- Closes one end of the open bay in which a vineyard tractor's tool lift swings, and ties the bay's two walls together. Electronics sit behind it.
- Datum: the corner where the floor's top meets the inner wall's face. The outer wall's face is 188 across. Both walls stand at least 526 above the floor, and all three neighbours are structural steel.
- One motor cable passes through, 94 across and 246 up, in a rubber grommet that seats in a 50 mm hole.
- Load: the lift and its tools weigh 3.8 kN. Half hangs on the inner wall; assume one bay end takes all of that half, 1.9 kN of vertical shear.
- Mud and hose water on the bay's side.
- 240 a year.

The part is a shear panel and a splash wall, so it fills the whole opening: 188 wide and 526 high, with no lightening window. It is laser-cut from 4 mm S355, welded to the floor and both walls, and powder-coated with the frame.

Shear hardly loads it: 1,900 N over 526 × 4 mm is about 1 MPa. Stiffness matters more, because the plate keeps the two walls, which hold the lift's pins, parallel. Welding along three edges does that without a flange or a bend.

The only opening is the 50 mm hole for the grommet, on the plate's centreline and 246 above the floor. It is cut in the same pass as the outline.

The model, in build123d:

```python
"""Bay end, drawn flat in the tractor's coordinates: x across, y up, the thickness centred on z = 0. The datum corner is at (383, 984)."""

from build123d import *

WALL = 3
POD_IN = 375
HOOD_OUT = 580
TUNNEL_T = 2
FLOOR_Z, FLOOR_T = 980, 4
FLOOR_TOP = FLOOR_Z + FLOOR_T
FRAME_IN = POD_IN + TUNNEL_T
FRAME_TOP = 1510
WEB_T = 4
SPINE_T = 6
SPINE_X = HOOD_OUT - WALL - SPINE_T
BAY_X = FRAME_IN + SPINE_T
BAY_HOLE = (477, 1230)
WEB_GROMMET = (50, WEB_T)


def outline(points):
    """A face from corners (x, y) or (x, y, radius)."""
    if sum(a[0] * b[1] - a[1] * b[0] for a, b in zip(points, [*points[1:], points[0]])) < 0:
        points = points[::-1]
    with BuildSketch() as sketch:
        Polygon(*[p[:2] for p in points], align=None)
        for x, y, radius in (p for p in points if len(p) > 2):
            fillet(sketch.vertices().sort_by_distance((x, y, 0))[0], radius)
    return sketch.sketch


def window(x0, y0, x1, y1, radius=0):
    return [(x, y, radius) if radius else (x, y) for x, y in ((x0, y0), (x1, y0), (x1, y1), (x0, y1))]


shape = window(BAY_X, FLOOR_TOP, SPINE_X, FRAME_TOP)
thickness = WEB_T
holes = [(WEB_GROMMET[0], [BAY_HOLE])]
windows = ()

with BuildPart() as part:
    with BuildSketch():
        add(outline(shape) if isinstance(shape, list) else shape)
        for corners in windows:
            add(outline(corners), mode=Mode.SUBTRACT)
        for diameter, centres in holes:
            with Locations(*centres):
                Circle(diameter / 2, mode=Mode.SUBTRACT)
    extrude(amount=thickness / 2, both=True)

result = part.part
```
